Design the pivot for a ratchet pawl that sits in a forged fork. From the fork's middle plane, the cheeks' inner faces are at 10 mm each side. Around the pivot their outer faces are sunk to 15 mm, in panels with a flat floor about 35 mm wide, and nothing may stand out beyond 18 mm.

The hole is 10.2 mm in one cheek and 8.2 mm in the other. The pawl has a 10.3 mm bore and a 19 mm hub, and must swing freely for good. It loads the pivot with about 5 kN.

The pivot must never work loose on a trailer, and nobody needs to take it out again. 20,000 a year.

Since it never comes out, a rivet is the cheapest pivot that cannot shake loose. It is cold headed from 23MnB4 and left unhardened, so that its tail can be upset in the fork.

Plain riveting would squeeze the cheeks onto the pawl's hub. So the 10 mm body runs from the formed head to the inner face of the far cheek and bears there as a shoulder. Only an 8 mm tail passes through that cheek, and the riveting force closes on the cheek alone.

The weaker shear plane is the tail: half of 5 kN over 50 mm² is about 50 MPa. The formed head is 14 mm across and the set head 12 mm. Both are 3 mm high with rounded edges, so they fill the depth of the sunk panels and end flush at 18 mm.

CAD program (OpenSCAD, mm):

```openscad
// Pawl pin. A rivet as set, its heads sunk in the panels; its shoulder bears on the second cheek, so that the fork is not pinched.

$fn = 96;

FORK_W = 36;
SLOT_W = 20;
PANEL_DEPTH = 3;
PIN_D = 10;
PIN_TAIL = 8;
PIN_HEAD_D = 14;
PIN_SET_D = 12;
PIN_HEAD_R = 2;
PIN_GRIP = FORK_W / 2 - PANEL_DEPTH;

end = FORK_W / 2;

// Quarter arc about c, counterclockwise from angle a
function quarter(c, r, a) =
    let (n = $fn / 4)
    [for (i = [0 : n]) c + r * [cos(a + 90 * i / n), sin(a + 90 * i / n)]];

module pin() {
    rotate_extrude()
        polygon(concat(
            [[0, end], [0, -end]],
            quarter([PIN_SET_D / 2 - PIN_HEAD_R, -end + PIN_HEAD_R], PIN_HEAD_R, -90),
            [
                [PIN_SET_D / 2, -PIN_GRIP], [PIN_TAIL / 2, -PIN_GRIP],
                [PIN_TAIL / 2, -SLOT_W / 2], [PIN_D / 2, -SLOT_W / 2],
                [PIN_D / 2, PIN_GRIP], [PIN_HEAD_D / 2, PIN_GRIP]
            ],
            quarter([PIN_HEAD_D / 2 - PIN_HEAD_R, end - PIN_HEAD_R], PIN_HEAD_R, 0)
        ));
}

pin();
```
